One gear design must serve both ends of the 8 mm cross shaft that keeps a rover's bridge level; twenty are needed a year. Measured inboard from the shaft's end, a 54-tooth rocker gear of module 1 and 20° fills 0 to 6 mm at 36 mm centre distance, a bush face stands at 13 mm, and a 2 x 2 x 10 mm key stands 0.8 mm out of the shaft; on the right this part drives the rocker gear, but on the left it must clear that gear and drive a 14-tooth idler, 16 mm away and filling 0 to 12.5 mm. It swings ±60° in grease behind a dust cover, with up to 950 N on a tooth when a wheel stalls.

A ratio of 3:1 at 36 mm centres gives 18 teeth of module 1. The trick is to put the 5 mm toothed face at one end of a 12.5 mm long piece. With the teeth outward it meets the right rocker gear. Turned round on the left, its teeth lie 7.5 to 12.5 mm from the shaft's end and meet only the idler.

The length leaves 0.5 mm of float to the bush, and at the end of that float the left teeth still clear the rocker gear by 1 mm. The hub is 12 mm across, so it passes that gear's tips by 2 mm.

At 950 N the tooth root sees about 610 MPa (950 / (5 x 0.31)). That calls for 16MnCr5, turned, hobbed and case-hardened. The keyway runs right through for broaching and leaves 2.8 mm under the tooth roots. Retaining compound fixes the pinion flush with the shaft's end.

The model, in FreeCAD:

```python
"""Differential pinion. Keyed, and bonded flush with the shaft's end: at the end of the shaft's float the left one still clears its rocker's gear by 1."""

import math
import FreeCAD as App
import Part
from FreeCAD import Vector

DIFF_MODULE = 1
PINION_TEETH = 18
SHAFT_D = 8
PINION_L = 12.5
PINION_FACE = 5
PINION_HUB_D = 12
KEY_W = 2
KEY_SINK = 1.2


def polar(r, angle):
    return Vector(r * math.cos(math.radians(angle)), r * math.sin(math.radians(angle)), 0)


def teeth(module, count):
    """An involute spur gear of 20 degrees, with a tooth on +x and a backlash of 0.06 module."""
    pitch = module * count / 2
    base, tip, root = pitch * math.cos(math.radians(20)), pitch + module, pitch - 1.25 * module
    unroll = lambda r: math.tan(a := math.acos(min(base / r, 1))) - a
    half = lambda r: math.degrees((math.pi / 2 - 0.06) / count + unroll(pitch) - unroll(r))
    radii = (max(base, root), pitch, tip)
    edges = []
    for middle in (360 * k / count for k in range(count)):
        rise, fall = ([polar(r, middle + hand * half(r)) for r in radii] for hand in (-1, 1))
        feet = [polar(root, middle + a) for a in (-half(root), half(root), 360 / count - half(root))]
        if base > root:
            edges.append(Part.LineSegment(feet[0], rise[0]).toShape())
        edges.append(Part.Arc(*rise).toShape())
        edges.append(Part.LineSegment(rise[2], fall[2]).toShape())
        edges.append(Part.Arc(*fall[::-1]).toShape())
        if base > root:
            edges.append(Part.LineSegment(fall[0], feet[1]).toShape())
        edges.append(Part.LineSegment(feet[1], feet[2]).toShape())
    return Part.Face(Part.Wire(edges))


KEYWAY_TO = SHAFT_D / 2 + KEY_W - KEY_SINK + 0.1

pinion = teeth(DIFF_MODULE, PINION_TEETH).extrude(Vector(0, 0, PINION_FACE))
pinion = pinion.fuse(Part.makeCylinder(PINION_HUB_D / 2, PINION_L)).removeSplitter()
pinion = pinion.cut(Part.makeCylinder(SHAFT_D / 2, PINION_L))
pinion = pinion.cut(Part.makeBox(KEYWAY_TO, KEY_W, PINION_L, Vector(0, -KEY_W / 2, 0)))

result = pinion
Part.show(result)
```
